Spring fingers press a rubber flap shut along a spreader's outlet, and this bar carries and turns them. Distances are from the outlet's middle. The bar turns through 31° in two plain round collars, bored 32.4 mm, from 502.5 to 511 mm on the left and from 502.5 to 523.5 mm on the right. A fixed plate closes the left collar at 511 mm.

On the right, a 19.05 mm square stub with turned-down corners enters the bar as far as 464 mm out and turns it; an M6 bolt 478.9 mm out pins it. Two finger sheets lie on one flat side, each held by five M6 bolts 114 mm apart, the middle ones 250.9 mm out. For service, the bare bar must draw out through the right collar.

The fingers push back with up to 280 N, spread along the bar, and twist it with 32 N m. Salt and sand surround it. 200 a year.

Sheets need a flat seat, the stub needs a square socket, and the collars need something that turns in a round bore. A 25.4 mm square tube does all three. Its corners, rounded to 5 mm, measure 31.8 mm across, so they run in the 32.4 mm collars with 0.6 mm of play. No journals have to be added, and the bare tube passes through the collar.

With a 3 mm wall the inside is 19.4 mm square and takes the stub. Over the 1,005 mm between the collars, 280 N bends the tube with 35 N m, which is 29 MPa across a bolt hole. The 32 N m of twist builds up toward the stub, so the far end lags by about a third of a degree and the fingers press almost alike.

The tube is S235, sawn to 1,034.5 mm, which leaves 0.5 mm to the fixed plate on the left. Ten 6.6 mm holes are drilled through both walls in a jig. The stock must have its inner weld bead removed, or the stub will not enter. Zinc plating follows.

The model, in OpenSCAD:

```openscad
// Finger tube.

$fn = 96;

SHEET = 3;
M6 = 6.6;
WIDTH = 1016;
OUTSIDE = WIDTH / 2 + SHEET;
TUBE_WALL = 3;
TUBE_RADIUS = 5;
BAR = 25.4;
BAR_ENDS = [0.5 - OUTSIDE, 524];  // the fixed plate stops its left end
FINGER_LENGTH = 501.7;
FINGER_BOLTS = 5;
FINGER_PITCH = 114;
FINGER_X = [
    for (side = [-1, 1], k = [0 : FINGER_BOLTS - 1])
        side * FINGER_LENGTH / 2 + (k - floor(FINGER_BOLTS / 2)) * FINGER_PITCH
];

module rounded_square(size, radius) {
    offset(r = radius)
        offset(delta = -radius)
            square(size, center = true);
}

// Along x between the bar's ends.
module tube() {
    translate([BAR_ENDS[0], 0, 0])
        rotate([90, 0, 90])
            linear_extrude(height = BAR_ENDS[1] - BAR_ENDS[0])
                difference() {
                    rounded_square(BAR, TUBE_RADIUS);
                    rounded_square(BAR - 2 * TUBE_WALL, TUBE_RADIUS - TUBE_WALL);
                }
}

module bolts() {
    for (x = FINGER_X)
        translate([x, 0, 0])
            cylinder(h = 2 * BAR, d = M6, center = true);
}

difference() {
    tube();
    bolts();
}
```
